- Magnetic core of a two-pole induction rotor: 3.18 N·m at about 18,000 rpm, 300 Hz supply.
- It turns in a stator with a 50 mm bore, 140 mm long, with 24 slots. The bearing seats may stand 0.06 mm out of line.
- It is shrunk on a steel shaft seat of Ø28.04, 138 mm long.
- An aluminium cage is die-cast through it before it goes on the shaft, and needs about 340 mm² of bar section in total.
- Bore and rim can be ground after casting.
- 3,000 a year.

Alternating flux would heat solid steel, so the core is a stack of 0.35 mm sheets of M270-35A, stamped and interlocked, 140 mm long to match the stator.

The rim is 49.4 mm, an air gap of 0.3 mm a side. Misaligned seats can take 0.06 mm of that, so the rotor still runs clear, and a wider gap would cost magnetising current.

Sixteen slots, each 6.5 x 3.8 mm with round ends, give 16 × 21.6 = 346 mm² for the bars. The stack is skewed by 15°, one stator slot, to smooth the torque. The slots are closed by a 0.45 mm bridge at the rim, which keeps molten aluminium in and leaves a smooth surface at speed. Between slots the teeth are at least 3.8 mm wide, easy to stamp in this sheet.

The bore is 28 mm, 0.04 mm under the shaft seat. It is stamped with stock and ground after casting.

The model, in CadQuery:

```python
"""Rotor core."""

import cadquery as cq

CORE_L = 140
STATOR_ID = 50
AIR_GAP = 0.3
SLOTS = 24
ROTOR_OD, ROTOR_ID = STATOR_ID - 2 * AIR_GAP, 28
BARS, BAR_CIRCLE, BAR_H, BAR_W, SKEW = 16, 42, 6.5, 3.8, 360 / SLOTS


def rotor_bars():
    """Skewed by one stator slot."""
    return (
        cq.Workplane("XY")
        .polarArray(BAR_CIRCLE / 2, 0, 360, BARS)
        .slot2D(BAR_H, BAR_W)
        .twistExtrude(CORE_L, SKEW, combine=False)
    )


stock = 0

core = (
    cq.Workplane("XY")
    .circle(ROTOR_OD / 2 + stock)
    .circle(ROTOR_ID / 2 - stock)
    .extrude(CORE_L)
    .cut(rotor_bars())
)

result = core
```
